At the tip of each digit of a training glove, an air tube ends and pushes or pulls on the cloth. A holder is needed there, five per glove and 100,000 a year.

- The tube's end, in order: a 9 mm neck, a stem 5.4 mm in diameter and 1.8 mm long, and a closed knob 8.4 mm in diameter and 3 mm long.
- Its axis lies 14 mm above the cloth.
- The tube pushes forward with up to 16 N and pulls back with up to 12 N.
- Two prongs rise through the cloth, 2.8 mm along the tube and 1.2 mm across, 8 mm apart across it and centred 2.55 mm ahead of the stem's middle. They stand 3.5 mm above the cloth.
- The cloth is 17 mm wide and ends at least 9 mm ahead of the stem.
- Keep within 28 mm above the cloth.
- The tube goes in and out by hand, after the holder is fixed. The holder meets table edges and the other digits.

Push and pull both have to pass through one wall. The back wall is 1.4 mm thick and sits round the stem with 0.2 mm of play each way: the neck's shoulder pushes on its rear face, and the knob pulls on its front, overlapping the 5.5 mm seat by about 1.4 mm a side.

Seat and hollow are open to the side, so the tube snaps in after the cap is fixed. The throat catches the stem by 0.4 mm a side.

The hollow runs down to a 1.4 mm floor. The prongs pass through two slots in it and can be cemented in the slots and above the floor.

Outside it is an arch on a 15.5 mm foot, 23.75 mm high and about 9 mm long. The front is crowned and closed, so that it slides off table edges. Left plain, the roof runs out on the open side to a feather edge of about 35°, 22 mm above the cloth, where it can scratch another digit. So it is rounded to a radius of 0.5 mm, and ends about 1.3 mm sooner.

ABS takes knocks and cement. It is injection moulded and parted at the back face; slides form the hollow, the roof's round edge and the slots.

CAD program (build123d, mm):

```python
"""Tip cap. The tube's shoulder pushes on its back wall, and the knob pulls on it.

The origin lies on the tube's axis, 14 mm above the cloth and 0.3 mm ahead of the stem's middle.
X points forward along the tube, Z away from the cloth, and Y to the open side.
"""

import math
from build123d import *

STEM_D = 5.4
STAND = 12  # how far the hollow's cutting shapes reach; the cloth lies CAP_STAND below the tube's axis
FOOT_W = 15.5
SEAT_PLAY, MOUTH = 0.1, 9.6
STIFF_CATCH = 0.4
WEB_PLAY = 0.2
CAP_STAND, CAP_RISE = 14, 2
CAP_BACK, CAP_LENGTH, CAP_CROWN, CAP_WALL = -1, 6.5, 2.5, 1.4
PRONG_L = 2.8
PRONG_W = 1.2
PRONG_PITCH = 8
PRONG_PLAY = 0.05
FOOT_CORE = 5.8
PIN_DRAFT = 0.6
NOTCH_R = 0.3
CAP_MIDDLE = CAP_BACK + CAP_LENGTH / 2
LIP_R, LIP_FROM, LIP_TO = 0.5, 0.25, 4.6  # the roof's round edge; it runs a hair past the hollow's ends, so that no sharp corner stays


def draft(depth):
    """What a core pin loses of its diameter over that depth."""
    return 2 * depth * math.tan(math.radians(PIN_DRAFT))


def arch(radius, stand=STAND, rise=0):
    """The cap seen along the tube: a round arch on a flat foot."""
    with BuildSketch(Plane.YZ) as sketch:
        with BuildLine():
            foot = Line((-FOOT_W / 2, -stand), (FOOT_W / 2, -stand))
            band = ThreePointArc((radius, rise), (0, rise + radius), (-radius, rise))
            Line(foot @ 1, band @ 0)
            Line(band @ 1, foot @ 0)
        make_face()
    return sketch.sketch


def keyhole(neck, catch):
    """The seat of the tube's stem, whose diameter is neck here; it snaps in from +Y through a flared throat."""
    seat, throat, mouth = (neck + SEAT_PLAY) / 2, neck / 2 - catch, MOUTH / 2
    with BuildSketch(Plane.YZ) as sketch:
        Circle(seat)
        Polygon((0, -throat), (seat, -throat), (FOOT_W / 2 + 1, -mouth), (FOOT_W / 2 + 1, mouth), (seat, throat), (0, throat), align=None)
    return sketch.sketch


def prong_room(length, width, sole, low, high):
    """A drafted pocket over a sole at that height, from low to high, in which prongs of that size have their play."""
    with BuildPart() as part:
        for z in (low, high):
            play = PRONG_PLAY + draft(FOOT_CORE / 2 - z) / 2
            with BuildSketch(Plane.XY.offset(sole + z)):
                RectangleRounded(length + 2 * play, width + 2 * play, NOTCH_R + play)
        loft()
    return part.part


def cap_seat():
    """The seat for the tube's stem in the tip cap's back wall, open to the side."""
    seat = Pos(CAP_BACK, 0, 0) * keyhole(STEM_D + draft(CAP_WALL), STIFF_CATCH)
    with BuildPart() as part:
        extrude(seat, CAP_WALL + WEB_PLAY, taper=PIN_DRAFT)
    return part.part


def cap_side(back, wall, y=0):
    """The tip cap seen from the side, or the room inside its wall: square at the back, crowned in front."""
    high, low, front = CAP_RISE + FOOT_W / 2 - wall, wall - CAP_STAND, CAP_BACK + CAP_LENGTH - wall * 0.8
    with BuildSketch(Plane.XZ.offset(-y)) as sketch:
        with BuildLine():
            crown = ThreePointArc((front, high), (CAP_BACK + CAP_LENGTH + CAP_CROWN - wall, (high + low) / 2), (front, low))
            Polyline(crown @ 1, (back, low), (back, high), crown @ 0)
        make_face()
        if wall > 0:
            fillet(sketch.vertices(), NOTCH_R)
    return sketch.sketch


def cap_slot(reach=FOOT_W):
    """The tip cap's hollow for the knob, open to the side."""
    r, back = FOOT_W / 2 - CAP_WALL - SEAT_PLAY, CAP_BACK + CAP_WALL
    flare = draft(reach + r) / 2
    ends = [cap_side(back, CAP_WALL, -r), cap_side(back - flare, CAP_WALL - flare, reach)]
    with BuildPart() as part:
        loft(ends)
        with BuildSketch(Plane.YZ.shift_origin((0, 0, CAP_RISE))):
            Circle(r)
            Polygon((-r, 0), (0.2 - r, -2 * STAND), (reach, -2 * STAND), (reach, r + draft(reach) / 2), (0, r), align=None)
        extrude(amount=STAND, both=True, mode=Mode.INTERSECT)
    return part.part


def cap_lip():
    """What is cut off the roof on the open side, so that it ends in a round and not in a feather edge."""
    z = FOOT_W / 2 - CAP_WALL - SEAT_PLAY + LIP_R  # the round's centre, from the arch's: it touches ceiling and arch
    y = math.sqrt((FOOT_W / 2 - LIP_R) ** 2 - z ** 2)
    with BuildPart() as part:
        with BuildSketch(Plane.YZ.shift_origin((0, 0, CAP_RISE)).offset(LIP_FROM)):
            Polygon((y, z), (y, z - 2 * LIP_R), (FOOT_W, z - 2 * LIP_R), (FOOT_W, 2 * z), (2 * y, 2 * z), align=None)
            with Locations((y, z)):
                Circle(LIP_R, mode=Mode.SUBTRACT)
        extrude(amount=LIP_TO - LIP_FROM)
    return part.part


def cap_cores(below=0):
    """Two slots for the prongs through the tip cap's floor."""
    slot = prong_room(PRONG_L, PRONG_W, -CAP_STAND, -below, CAP_WALL + NOTCH_R)
    with BuildPart() as part:
        with Locations((CAP_MIDDLE, PRONG_PITCH / 2), (CAP_MIDDLE, -PRONG_PITCH / 2)):
            add(slot)
    return part.part


outline, side = Pos(CAP_BACK, 0, 0) * arch(FOOT_W / 2, CAP_STAND, CAP_RISE), cap_side(2 * CAP_BACK, -SEAT_PLAY)
rooms = [cap_seat(), cap_slot(), cap_lip(), cap_cores()]
with BuildPart() as part:
    extrude(outline, 2 * CAP_LENGTH, taper=PIN_DRAFT)
    extrude(side, FOOT_W, both=True, mode=Mode.INTERSECT)
    add(rooms, mode=Mode.SUBTRACT)

result = part.part
```
